Inside a robot's wrist a short shaft takes its drive from a mitre gear and hands it to a toothed belt, at up to 3,000 rpm with 11 N m, or 15 at the peak. Measured from the gear's apex, the gear (15 bore) begins at 20 and ends with its shims at 50, a ball bearing 15 by 32 by 9 follows to 59, another of 15 by 42 by 13 lies from 80 to 93 with its outer ring retained, and the belt pulley (15 bore) lies from 100 to 122. The gear thrusts away from its apex, the belt pulls sideways with about 800 N, both hubs take keys of 5 by 5 by 16, and 200 shafts are needed a year.

The pulley overhangs its bearing: 800 N × 24.5 mm is 19.6 N m, or 59 MPa in a 15 shaft, and the peak torque adds 23 MPa of shear. Since the bending reverses at every turn and keyseats weaken the ends, I use 42CrMo4. It is bought at about 30 HRC, so it needs no heat treatment after turning.

All four seats have the same size, 15.011, and are ground in one holding, so that gear and pulley run true to the bearings. Between the bearings the shaft has a collar, 19 thick from 59 to 70 and 22 from 70 to 80. That collar has to pass the gear's thrust from the first bearing's inner ring to the second, whose outer ring is retained. At 19 all along it would be too low for the second, which needs a shoulder of about 21: its edge would be chamfered to 18, and that ring's corner is rounded by 1 to 1.5, so that its face begins at 17 to 18 and at most 0.5 of it would bear. The 22 end is chamfered to 21, so that 1.5 to 2 of the face bears; toward the first, smaller bearing 19 is enough.

Each end has a keyseat 2.8 deep, one under the gear and one under the pulley, both clear of the bearing seats. The shaft is 102 long and ends flush with the gear's front edge and with the pulley.

CAD program (build123d, mm):

```python
"""A6 cross shaft."""

from collections import namedtuple
from build123d import *

Seat = namedtuple("Seat", "face d depth cored fit over", defaults=(0, 0, False, 6))  # a round face or bore; over: cleared above the face
Keyseat = namedtuple("Keyseat", "d z")  # on the +X side of a shaft
Turned = namedtuple("Turned", "outside bore holes keyseats grooves threads", defaults=((), (), (), (), ()))  # outlines: (d, z), z rising
Bearing = namedtuple("Bearing", "bore outside width")


def steps(z, *sections):
    """The outline of a stepped shaft or bore from z on; each section is (diameter, the z at which it ends)."""
    starts = [z, *(end for _, end in sections)]
    return [point for start, (d, end) in zip(starts, sections) for point in ((d, start), (d, end))]


def facing(way, x=0.0, y=0.0, z=0.0):
    """The face through a point that looks along "+X", "-Z" and so on. Its first axis is Y on an X face, else X."""
    normal = Vector(*(float(way[0] + "1") * (axis == way[1]) for axis in "XYZ"))
    return Plane((x, y, z), x_dir=(0, 1, 0) if way[1] == "X" else (1, 0, 0), z_dir=normal)


CENTRE = [(0, 0)]
BEARING_FIT = 0.011
LEAD_IN = 0.5
KEY_WIDTH = 5
KEY_LENGTH = 16
KEY_SUNK = 2.8
PULLEY_WIDTH = 22
MITRE_FRONT = 20
MITRE_BACK = 50
INNER_PULLEY, OUTER_PULLEY = 100, 124  # from the wrist's middle plane
SMALL_BEARING = Bearing(15, 32, 9)
CROSS_BEARING = Bearing(15, 42, 13)
BEARINGS_END = 93
CROSS_SHOULDER = (22, 10)  # d and length of the collar's higher end, at a cross bearing; its chamfer leaves a face of 21


def bevel_shaft(end, bearing):
    """A shaft that carries a small mitre gear and two bearings, measured from the gear's apex."""
    seat, shoulder = SMALL_BEARING.bore + BEARING_FIT, BEARINGS_END - bearing.width
    collar = [(19, shoulder - CROSS_SHOULDER[1]), (CROSS_SHOULDER[0], shoulder)] if bearing == CROSS_BEARING else [(19, shoulder)]
    return Turned(steps(MITRE_FRONT, (seat, MITRE_BACK + SMALL_BEARING.width), *collar, (seat, end)), keyseats=[Keyseat(15, 36), Keyseat(15, end - 11)])


BEVEL_SHAFTS = {"A5 cross shaft": bevel_shaft(OUTER_PULLEY + PULLEY_WIDTH, CROSS_BEARING), "A6 cross shaft": bevel_shaft(INNER_PULLEY + PULLEY_WIDTH, CROSS_BEARING), "A6 input shaft": bevel_shaft(162, SMALL_BEARING)}


def outline(points, plane=Plane.XY, corner=0.0):
    """A sketch of a polygon, with rounded corners if wanted."""
    area = sum(a[0] * b[1] - a[1] * b[0] for a, b in zip(points, [*points[1:], points[0]]))
    with BuildSketch(plane) as sketch:
        Polygon(*(points if area > 0 else points[::-1]), align=None)
        if corner:
            fillet(sketch.vertices(), corner)
    return sketch.sketch


def revolved(section, face=Plane.XY):
    """A section (r, height) turned about the normal of a face."""
    return Solid.revolve(Face(Wire.make_polygon([face.from_local_coords((r, 0, height)) for r, height in section])), 360, Axis(face.origin, face.z_dir))


PITCH = {2.5: 0.45, 3: 0.5, 4: 0.7, 5: 0.8, 6: 1, 8: 1.25, 10: 1.5, 12: 1.75, 14: 1.5, 16: 2, 18: 1.5, 20: 2.5, 25: 1.5}


def thread_pitch(holes):
    return holes.fine or PITCH[holes.d]


def tap_drill(holes):
    return round(holes.d - thread_pitch(holes) + 0.01 * (holes.d == 8) - 0.01 * (holes.d == 12), 1)


def hole_section(holes):
    """A drilled, counterbored or tapped hole; a tap's hole goes three pitches deeper than its thread."""
    core = [(tap_drill(holes), -holes.depth)] if holes.tapped else []
    upper = [(holes.d, -holes.sink[1]), (holes.sink[0], 1)] if holes.sink else [(holes.d, 1)]
    return steps(-holes.depth - (3 * thread_pitch(holes) if holes.tapped else 0), *core, *upper)


def seat_section(seat):
    """A milled face or bore; a bore that fits has a lead-in."""
    mouth = [(seat.d, -LEAD_IN), (seat.d + 2 * LEAD_IN, 0)] if seat.fit else []
    return [(seat.d, -seat.depth), *mouth, (seat.d + 2 * LEAD_IN * seat.fit, seat.over + 0.01)]


def machine(*features):
    """Cuts seats and holes from the part that is being built."""
    tools = []
    for feature in features:
        points, spots = (seat_section(feature), CENTRE) if isinstance(feature, Seat) else (hole_section(feature), feature.spots)
        half = [(0, points[0][1]), *((d / 2, z) for d, z in points), (0, points[-1][1])]
        tools += [revolved(half, spot_face(feature.face, spot)) for spot in spots]
    if tools:
        add(tools, mode=Mode.SUBTRACT, clean=False)


def spot_face(face, spot):
    return Plane(face.from_local_coords(spot), face.x_dir, face.z_dir)


def broken(points, inside=False):
    """An outline (d, z) with a lead-in chamfer on each edge that stands out."""
    way = -1 if inside else 1
    padded = [(points[0][0] - way * 9, points[0][1]), *points, (points[-1][0] - way * 9, points[-1][1])]
    out = []
    for before, (d, z), after in zip(padded, padded[1:], padded[2:]):
        if before[1] == z and way * (d - before[0]) > 3 * LEAD_IN and after[0] == d:
            out += [(d - way * 2 * LEAD_IN, z), (d, z + LEAD_IN)]
        elif after[1] == z and way * (d - after[0]) > 3 * LEAD_IN and before[0] == d:
            out += [(d, z - LEAD_IN), (d - way * 2 * LEAD_IN, z)]
        else:
            out.append((d, z))
    return out


def turn(piece):
    """The revolve, grooves, keyseats and holes of a turned piece."""
    outside = broken(piece.outside)
    bore = broken(piece.bore, True) if piece.bore else [(0, outside[0][1]), (0, outside[-1][1])]
    revolve(outline([(d / 2, z) for d, z in [*outside, *bore[::-1]]], Plane.XZ), Axis.Z)
    for d, start, end in piece.grooves:
        crest = max(a[0] for a, b in zip(piece.outside, piece.outside[1:]) if a[1] < (start + end) / 2 < b[1])
        revolve(outline([(d / 2, start), (crest / 2 + 0.1, start), (crest / 2 + 0.1, end), (d / 2, end)], Plane.XZ), Axis.Z, mode=Mode.SUBTRACT)
    cut_keyseats(piece.keyseats)
    machine(*piece.holes)


def cut_keyseats(keyseats):
    for d, z in keyseats:
        with BuildSketch(facing("+X", d / 2 - KEY_SUNK, 0, z)) as slot:
            SlotOverall(KEY_LENGTH, KEY_WIDTH, rotation=90)
        extrude(slot.sketch, KEY_WIDTH, mode=Mode.SUBTRACT)


piece = BEVEL_SHAFTS["A6 cross shaft"]

with BuildPart() as part:
    turn(piece)

result = part.part
```
